The moving plate of a spring-applied holding brake in a servo motor. Springs push it against a friction disc; a magnet pulls it back by 0.2 mm. Angles start at +X, round the shaft.

- Magnet body behind it: 76 mm across, poles at radii 10.25 to 18.5 mm and 30 to 38 mm. About 0.6 mWb has to pass between them through the plate.
- Six springs, 270 N together, at radius 34.5 mm, 12° to each side of the guides.
- Friction disc in front: it rubs between radii 26 and 31 mm and puts up to 2.7 Nm into the plate.
- Guides: three fixed 5 mm steel sleeves at radius 34.5 mm, at 30°, 150° and 270°.
- Two wire ducts, 11.8 mm wide, inner face at radius 32 mm, pass at 60° and 120°.
- A 19 mm shaft turns in the middle.
- 12,000 a year.

Flux sets the thickness. At the inner pole's edge it crosses a ring of 2π × 18.5 × 3.8 = 442 mm². With 0.6 mWb that is 1.4 T, which mild steel carries; at 2.8 mm it would be 1.8 T and near saturation.

S235 is cheap, magnetic and easy to blank. The outline and bore are cut in one stroke, and both faces are ground, because a 0.2 mm gap leaves no room for a bowed plate.

Three 5.1 mm reamed holes slide on the sleeves and take the torque, 2.7 / (3 × 0.0345) = 26 N each. That is light enough for the 0.95 mm of steel left outside them.

Two notches, 13 mm wide, clear the ducts by 0.6 mm a side. Their floors at radius 31.5 mm keep the whole rubbing ring backed by steel. The 20.5 mm bore leaves 0.75 mm round the shaft, and the 76 mm outside matches the magnet body.

CAD program (CadQuery, mm):

```python
"""Armature. Its three reamed holes slide on the spacers and take the braking torque."""

from math import cos, radians, sin
import cadquery as cq

POWER_DUCT, THERMAL_DUCT = DUCT_ANGLES = (60, 120)
DUCT_NOTCH_R = 31.5
DUCT_NOTCH_W = 13
BRAKE_D = 76
BRAKE_BORE = 20.5
BRAKE_PITCH_R = 34.5
SPACER_ANGLES = (30, 150, 270)
ARMATURE_T = 3.8
SPACER_D = 5
SPACER_PLAY = 0.1


def polar(r, angle):
    return r * cos(radians(angle)), r * sin(radians(angle))


SPACERS = [polar(BRAKE_PITCH_R, a) for a in SPACER_ANGLES]


def brake_outline(thickness):
    """Two notches let the lead ducts pass."""
    notches = (
        cq.Workplane("XY")
        .polarArray(DUCT_NOTCH_R + DUCT_NOTCH_W / 2, POWER_DUCT, THERMAL_DUCT - POWER_DUCT, len(DUCT_ANGLES))
        .rect(DUCT_NOTCH_W, DUCT_NOTCH_W)
        .extrude(thickness)
    )
    return (
        cq.Workplane("XY")
        .circle(BRAKE_D / 2)
        .extrude(thickness)
        .cut(notches)
        .edges("|Z")
        .filter(lambda e: e.Center().y > 1)
        .fillet(1.2)
    )


armature = (
    brake_outline(ARMATURE_T)
    .faces(">Z")
    .workplane(origin=(0, 0, ARMATURE_T))
    .hole(BRAKE_BORE)
    .pushPoints(SPACERS)
    .hole(SPACER_D + SPACER_PLAY)
)

result = armature
```
